A small brushed motor drives a robot's wheel through plastic gears, and this is the gear on its shaft. It meshes with an acetal wheel of module 0.6, 46 teeth and profile shift −0.3, at a centre distance of 17.4 mm. Measured from the motor's mounting face, the wheel's teeth lie between 3.8 and 7.3 mm, and the 2 mm steel shaft ends at 7.5 mm. The shaft has a light straight knurl from 3.5 to 6.5 mm. Two screw heads of 5.6 mm stand 8.5 mm from the axis. It turns at 4,300 rpm and passes up to 0.015 N m, in a closed, greased case. Yearly need: 600,000.

The centre distance leaves 2 x 17.4 / 0.6 − 46 = 12 teeth. At 20 degrees, so few teeth are undercut unless the profile is shifted by about 0.29 module, so I take +0.3, which also balances the wheel's −0.3 and keeps the distance standard.

At peak the tooth force is 0.015 / 0.0036 = 4.2 N, little for metal. Free-cutting brass hobs quickly and runs well against acetal. A plastic pinion would have to hold on a 2 mm shaft at motor speed and warmth. The 2 mm bore leaves 2 mm of metal under the teeth. The knurl keys the pinion, and retaining compound fills the rest of the bore.

It is 4.5 mm wide, from 3.0 to 7.5 mm, and so covers the wheel's 3.5 mm at both edges despite end play. With a tip diameter of 8.8 mm it passes between the screw heads. It has no hub or flange, so long bars can be hobbed and cut off.

The part in FreeCAD (millimetres):

```python
"""Pinion. z = 0 is its end toward the motor, 3.0 mm from the motor's mounting face; +z points away from the motor."""

import math

import FreeCAD as App
import Part
from FreeCAD import Vector


def polar(r, angle):
    return Vector(r * math.cos(math.radians(angle)), r * math.sin(math.radians(angle)), 0)


PINION = (0.6, 12, 0.3)
BACKLASH = 0.15
MOTORS, PINION_W = {370: (24.4, 31, 2, 6.4, 3, 17), 385: (27.7, 38, 2.3, 10, 2.5, 16)}, 4.5  # by frame size: can, length, shaft, boss, screws and their spacing


def toothed(gear):
    """Involute teeth of 20 degrees, the first on +x."""
    module, count, shift = gear
    pitch, pressure = module * count / 2, math.radians(20)
    base, tip, root = pitch * math.cos(pressure), pitch + module * (1 + shift), pitch - module * (1.25 - shift)
    involute = lambda a: math.tan(a) - a
    thick = module * (math.pi / 2 + 2 * shift * math.tan(pressure) - BACKLASH / 2)
    half = lambda r: math.degrees(thick / 2 / pitch + involute(pressure) - involute(math.acos(min(base / r, 1))))
    start, step = max(base, root), 360 / count
    edges = []
    for k in range(count):
        at = lambda r, side: polar(r, k * step + side * half(r))
        if root < base:
            edges.append(Part.LineSegment(at(root, -1), at(base, -1)).toShape())
        edges.append(Part.Arc(at(start, -1), at((start + tip) / 2, -1), at(tip, -1)).toShape())
        edges.append(Part.LineSegment(at(tip, -1), at(tip, 1)).toShape())
        edges.append(Part.Arc(at(tip, 1), at((start + tip) / 2, 1), at(start, 1)).toShape())
        if root < base:
            edges.append(Part.LineSegment(at(base, 1), at(root, 1)).toShape())
        edges.append(Part.LineSegment(at(root, 1), polar(root, (k + 1) * step - half(root))).toShape())
    return Part.Face(Part.Wire(edges))


def pinion_for(size):
    pinion = toothed(PINION).extrude(Vector(0, 0, PINION_W))
    return pinion.cut(Part.makeCylinder(MOTORS[size][2] / 2, PINION_W))


result = pinion_for(370)
Part.show(result)
```
